This is the right-hand lengthwise member of a rail car's welded frame. Lengths run from the car's front face, heights from the cross beams' tops.

- It lies on beams at 160–560, 1,200–1,320 and 1,760–1,840 mm. A cabinet fills the space up to 300.
- Deck pads lie on it at height 120. Their M12 screws are at 374.5 and 1,715.5, in pairs 28 apart; M16 lifting eyes at 331.5 and 1,758.5.
- Wheel pads lie on its inner side, 80 mm from the cover's posts outside. Axles are at 470 and 1,620; M12 screws 140 either side, at heights 35 and 85, with 10 mm dowels between.
- M5 cover posts outside: 700 and 1,390 at height 30; 900 and 1,790 at height 95. M5 screws on top: 1,798 and 1,820.
- Tube plugs with 3 mm heads close both ends; the rear one ends flush with the car, at 1,840.

A wheel pushes up with 7.5 kN. At the rear axle this acts 115 mm inboard of the member's middle; at the front axle, which turns in bearings inboard of its wheels, 200 mm. Each deck pad presses with 5.7 kN. 60 a year.

The wheel load sits to one side, so twist matters more than bending: 7.5 kN × 115 mm = 860 N m at the rear axle, and 7.5 kN × 200 mm = 1,500 N m at the front. A closed tube takes that easily. In 80 × 120 × 5 mm S235 the shear is about 17 MPa at most, where an open channel would wind up. Bending is small, because each deck pad lies only 96 mm from an axle: 5.7 kN × 96 mm gives about 9 MPa.

The section also fills the space between the pads, posts and beams exactly. It is a stock size, so the member is sawn to 1,532 mm and drilled. It starts at 305 mm, 5 mm behind the cabinet.

Behind the wheel and deck pads the wall has 14 mm holes, so taps and reamers can run out after welding. The lifting eyes' M16 threads run on through the wall. The M5 holes take their threads in the 5 mm wall itself.

CAD program (build123d, mm):

```python
"""Right member.

Its origin lies on the tube's axis, 60 above the cross beams' tops, in the plane of the car's front face; +x points outward.
The heights in MEMBER_POSTS count from the floor, 255 below the beams' tops.
"""

from build123d import *

X = Vector(1, 0, 0)
Y = Vector(0, 1, 0)
Z = Vector(0, 0, 1)
SIDES = (1, -1)  # right, left
RAIL_TOP = 150
CAR_LENGTH = 1840
FRAME_Z = 175
BEAM = (80, 80, 6, 9)
BEAM_TOP = FRAME_Z + BEAM[1]
MEMBER = (80, 120, 5, 8)
MEMBER_Z = BEAM_TOP + MEMBER[1] / 2
MEMBER_START, PLUG_T = 305, 3
MEMBER_END = CAR_LENGTH - PLUG_T
WHEEL_D = 200
FRONT_AXLE, WHEELBASE = 470, 1150
AXLE_Z = RAIL_TOP + WHEEL_D / 2
PAD_SCREWS = [(y, z) for y in (-140, 140) for z in (40, 90)]
PAD_DOWELS = [(y, 65) for y in (-140, 140)]
COLLECTOR_Y = 1050
COLLECTOR_TOP = [(y, z) for y in (-40, 40) for z in (285, 340)]
MEMBER_POSTS = [(700, 285), (900, 350), (1390, 285), (1790, 350)]
REAR_SCREWS = (1798, 1820)
DECK_Y = FRONT_AXLE + WHEELBASE / 2
BETWEEN = 1205
FOOT_GAUGE = 68
SCREW_PAIR = (-14, 14)
EYE_GAUGE = 111


def at(point, z=Z, x=None):
    return Plane(origin=point, z_dir=z, x_dir=x).location


def rods(starts, way, d, length, mode=Mode.ADD):
    with Locations(*[at(start, way) for start in starts]):
        Cylinder(d / 2, length, align=(Align.CENTER, Align.CENTER, Align.MIN), mode=mode)


def holes(starts, way, d, depth):
    rods(starts, way, d, depth, Mode.SUBTRACT)


def hollow_section(plane, size):
    width, height, wall, corner = size
    with BuildSketch(plane) as sketch:
        RectangleRounded(width, height, corner)
        RectangleRounded(width - 2 * wall, height - 2 * wall, corner - wall, mode=Mode.SUBTRACT)
    return sketch.sketch


def across(y):
    """The x-z plane at y."""
    return Plane.XZ.offset(-y)


side = 1

half, high, wall = MEMBER[0] / 2, MEMBER[1] / 2, MEMBER[2]
with BuildPart() as member:
    extrude(hollow_section(across(MEMBER_START), MEMBER), MEMBER_END - MEMBER_START, dir=Y)
    for axle in (FRONT_AXLE, FRONT_AXLE + WHEELBASE):  # run-out for the pads' taps and reamers
        holes([(-side * half, axle + y, AXLE_Z + z - MEMBER_Z) for y, z in PAD_SCREWS + PAD_DOWELS], X * side, 14, wall)
    for end in SIDES:
        holes([(x, DECK_Y + end * (BETWEEN / 2 + FOOT_GAUGE), high) for x in SCREW_PAIR], -Z, 14, wall)
        holes([(0, DECK_Y + end * (BETWEEN / 2 + EYE_GAUGE), high)], -Z, 16, wall)
    holes([(side * half, y, z - MEMBER_Z) for y, z in MEMBER_POSTS], X * -side, 5, wall)
    holes([(0, y, high) for y in REAR_SCREWS], -Z, 5, wall)
    if side < 0:
        holes([(-half, COLLECTOR_Y + y, z - MEMBER_Z) for y, z in COLLECTOR_TOP], X, 5, wall)

result = member.part
```
